This leg of a tall folding chair leans 34° sideways and splays 7.5° forward toward its foot. Distances run along it, seen from the front, from the pivot axis, 395 mm above the floor.

- 0: M8 pivot bolt; 32 mm spacer in front, 16 mm washer behind.
- +200: brace bush, 10.1 mm spigot; 24 mm collar in front, 18 mm washer behind.
- +380: underside of the seat rail, with a mortise 30 × 14 mm, 29 deep, square to it.
- −254.5: M6 screw from behind, 18 mm washer, holding the footrest against the front. The footrest's level underside is 29 mm below this axis and needs support.
- −358: 19.9 mm stretcher from behind, ending 6 mm past mid-thickness.

All pins run level, front to back; bolts and rivets suit 19 mm of wood. Worst load: 1,140 N down from the footrest, returned at the foot. Dry use; 2,000 a year.

The pins run level while the leg splays, so a plain leg would give every washer a sloping seat. I use 42 × 22 mm ash, grain lengthwise, and rout spot faces square to the pins, leaving the 19 mm that the fasteners need.

The footrest gets an upright flat on the front face. Because the leg comes forward as it goes down, the flat ends in a level ledge 4 to 8 mm deep, 29 mm below the screw. The foot is some 92 mm further out, so 1,140 N bends the leg with 105 N·m; with about 16 mm of thickness left above the ledge, that is 22 MPa, against roughly 100 for ash.

The top is a 28 mm long tenon, 0.1 mm under its mortise for glue. The stretcher socket is blind and 17 mm deep. The foot is rounded and cut level for the floor. A CNC router makes all of this; stain and lacquer follow, with glue faces masked.

The model, in FreeCAD:

```python
"""Inner front leg."""

import FreeCAD as App
import Part
from FreeCAD import Vector
from math import cos, radians, tan

PIVOT_Z = 395
LEAN = 34  # of the legs from upright, sideways
SPLAY = 7.5
LEG_W, LEG_T, EASE = 42, 22, 2
FOOT_Z = 18  # centre of a foot's round end
RAIL_AT, BRACE_AT, STRETCHER_AT = 380, 200, -358  # stations
LEG_TENON = (28, 30, 14)  # long, wide, thick
GLUE = 0.1
STRETCHER_D, STRETCHER_IN = 20, 6  # its socket ends this far past the leg's middle
SPOT_PLAY, GRIP = 0.5, 19  # spot faces square to the pins, and the wood between them
WASHER_D = 18
PLAY = 0.2
PIVOT_D = 8
PIVOT_WASHER_D = 16
SPACER_D = 32
BUSH_HOLE = 10.2
COLLAR_D = 24
STEP_Z = 184
STEP_T = 22
WING_HOLE = 7
CLEAT_T = 18

X_AXIS = Vector(1, 0, 0)
Y_AXIS = Vector(0, 1, 0)
Z_AXIS = Vector(0, 0, 1)
ORIGIN = Vector(0, 0, 0)


def cosd(angle): return cos(radians(angle))


def tand(angle): return tan(radians(angle))


FOOT_AT, BOLT_AT = ((z - PIVOT_Z) / cosd(LEAN) for z in (FOOT_Z, STEP_Z))


def in_leg(station, inward=0):
    """Point on the leg's middle line, with the pins along Z."""
    return Vector(station, 0, station * tand(SPLAY) + inward)


LEG_FLAT = (LEAN, STEP_T / 2 + CLEAT_T)  # for the footrest: slant of the ledge, and its distance from the hole

# Station and size of each hole through the leg
LEG_HOLES = [(0, PIVOT_D + PLAY), (BRACE_AT, BUSH_HOLE), (BOLT_AT, WING_HOLE)]

# Station and size of each spot face: 1 on the face toward the chair's middle, -1 on the other
LEG_SPOTS = {
    1: [(0, PIVOT_WASHER_D), (BRACE_AT, WASHER_D), (BOLT_AT, WASHER_D)],
    -1: [(0, SPACER_D), (BRACE_AT, COLLAR_D)],
}

length, width, thickness = LEG_TENON

# The leg is worked splayed, with its pins upright, and laid straight along X at the end
reach = RAIL_AT - FOOT_AT
bar = Part.makeBox(2 * reach, LEG_W, LEG_T, Vector(-reach, -LEG_W / 2, -LEG_T / 2))
long_edges = [e for e in bar.Edges if abs(e.tangentAt(e.FirstParameter).dot(X_AXIS)) > 0.9]
bar = bar.makeFillet(EASE, long_edges).rotated(ORIGIN, Y_AXIS, -SPLAY)

sole = (
    Part.makeBox(LEG_W, LEG_W, 2 * RAIL_AT, Vector(-FOOT_Z - LEG_W, -LEG_W / 2, -RAIL_AT))
    .rotated(ORIGIN, Z_AXIS, LEAN)
    .translated(Vector(FOOT_AT, 0, 0))
)
foot = Part.makeCylinder(LEG_W / 2, 2 * RAIL_AT, Vector(FOOT_AT, 0, -RAIL_AT))
shank = Part.makeBox(
    reach, LEG_W + 2 * EASE, 2 * RAIL_AT, Vector(FOOT_AT, -LEG_W / 2 - EASE, -RAIL_AT)
)
outline = foot.fuse(shank).removeSplitter().cut(sole)
leg = bar.common(outline)

tenon = Part.makeBox(
    length,
    width - GLUE,
    thickness - GLUE,
    in_leg(RAIL_AT) - Vector(0, (width - GLUE) / 2, (thickness - GLUE) / 2),
)
leg = leg.fuse(tenon)

for way, spots in LEG_SPOTS.items():
    for station, seat in spots:
        leg = leg.cut(
            Part.makeCylinder(
                (seat + SPOT_PLAY) / 2, LEG_T, in_leg(station, way * GRIP / 2), Vector(0, 0, way)
            )
        )

for station, hole in LEG_HOLES:
    leg = leg.cut(Part.makeCylinder(hole / 2, 2 * LEG_T, in_leg(station, -LEG_T)))

leg = leg.cut(Part.makeCylinder(STRETCHER_D / 2, LEG_T, in_leg(STRETCHER_AT, -STRETCHER_IN)))

slant, drop = LEG_FLAT
flat = (
    Part.makeBox(2 * LEG_W, 4 * LEG_W, LEG_T, Vector(-drop, -2 * LEG_W, -LEG_T))
    .rotated(ORIGIN, Z_AXIS, slant)
    .translated(in_leg(BOLT_AT, -GRIP / 2))
)
leg = leg.cut(flat).removeSplitter()

result = leg.rotated(ORIGIN, Y_AXIS, SPLAY)
Part.show(result)
```
